A machine tool's coolant pump hangs in a tank where chips settle. This part covers the opening in its underside and comes off for cleaning. Heights count from the seat, the downward face round the opening.

- Keep out chips over 4 mm.
- Keep fingertips from the shaft's end, which turns 3 mm above the seat (ISO 13857).
- Opening: 50 mm across, in 1 mm sheet. The seat is flat out to 68 mm diameter.
- A small ear in the opening carries a fixed M3 nut, 24 mm from the axis.
- Nothing may hang more than 3.5 mm below the seat, screw head included. The head is 2.4 mm high.
- A fitter removes it from below, with one screwdriver.
- Environment: coolant up to 90 °C.
- Volume: 10,000 a year.

With only one nut to hold it, the far side of the strainer has to hook on. It is a flat disc of 0.6 mm 304 sheet, perforated, lanced and blanked in a progressive die.

- **Diameter:** 62 mm, which laps the opening by 6 mm all round.
- **Holes:** 2 mm, at a pitch of 3.2 mm. They stop any chip more than 2 mm wide, and at 3 mm from the shaft they also stop a fingertip. The webs are 1.2 mm, twice the sheet's thickness, and the pattern is 35% open.
- **Tabs:** two, 3.9 mm wide, lanced from the disc at ±33° opposite the screw. They stand 1.2 mm above its upper face and reach 2.3 mm over the opening's edge, which is 1 mm thick. At a height of only 1 mm they would have no clearance, and a burr or a slightly thick sheet could stop them from sliding on. The fitter lifts them through the opening, slides the disc toward them and drives one screw.
- **Screw hole:** 3.4 mm, 24 mm from the centre. Sheet and screw head together hang 3 mm below the seat.

The model, in FreeCAD:

```python
"""Strainer. Two lanced tabs hook behind the inlet's rim, and one screw holds it.

Z points up into the pump, from the disc's underside, which lies 0.6 below the seat.
"""

import FreeCAD as App
import Part
from FreeCAD import Vector
from math import cos, hypot, radians, sin

SHEET = 1
STRAINER_D, STRAINER_T, STRAINER_HOLE, STRAINER_PITCH, STRAINER_SCREW_X = 62, 0.6, 2, 3.2, -24
TAB_W, TAB_L, TAB_R, TAB_ANGLES = 4, 6, 25, (-33, 33)
TAB_GAP = 0.2  # over the rim, for a burr or a slightly thick sheet
TAB_H = STRAINER_T + SHEET + TAB_GAP
M3_CLEAR = 3.4


def polar(radius, angle):
    return radius * cos(radians(angle)), radius * sin(radians(angle))


def circle(radius, x=0, y=0):
    return Part.Wire(Part.makeCircle(radius, Vector(x, y, 0)))


def outline(points):
    """A closed wire through corners (x, y, z)."""
    return Part.makePolygon([Vector(*p) for p in points + points[:1]])


def staggered(pitch, rows, columns):
    """Hole centres of perforated sheet, about the origin."""
    return [((i + j % 2 / 2) * pitch, j * pitch * sin(radians(60)))
            for j in range(-rows, rows + 1) for i in range(-columns, columns + 1 - j % 2)]


STRAINER_HOLES = [p for p in staggered(STRAINER_PITCH, 10, 9) if hypot(*p) < STRAINER_D / 2 - 2.5
                  and hypot(p[0] - STRAINER_SCREW_X, p[1]) > 4.5
                  and all((Vector(*p) - Vector(*polar(TAB_R, a))).Length > 5.3 for a in TAB_ANGLES)]

root, tip = TAB_R - TAB_L / 2, TAB_R + TAB_L / 2 + TAB_H - hypot(TAB_H, TAB_H)
under = [(root - 0.5, 0), (root, 0), (root + TAB_H, TAB_H), (tip, TAB_H)]

wires = [circle(STRAINER_D / 2)]
wires += [circle(STRAINER_HOLE / 2, x, y) for x, y in STRAINER_HOLES]
wires.append(circle(M3_CLEAR / 2, STRAINER_SCREW_X))
slot = outline([(root, -TAB_W / 2, 0), (root + TAB_L, -TAB_W / 2, 0),
                (root + TAB_L, TAB_W / 2, 0), (root, TAB_W / 2, 0)])
wires += [slot.rotated(Vector(0, 0, 0), Vector(0, 0, 1), a) for a in TAB_ANGLES]
sheet = Part.makeFace(wires, "Part::FaceMakerBullseye").extrude(Vector(0, 0, STRAINER_T))

side = TAB_W / 2 - 0.05
profile = under + [(r, z + STRAINER_T) for r, z in under[::-1]]
tab = Part.Face(outline([(r, -side, z) for r, z in profile])).extrude(Vector(0, 2 * side, 0))
tabs = [tab.rotated(Vector(0, 0, 0), Vector(0, 0, 1), a) for a in TAB_ANGLES]

result = sheet.multiFuse(tabs).removeSplitter()
Part.show(result)
```
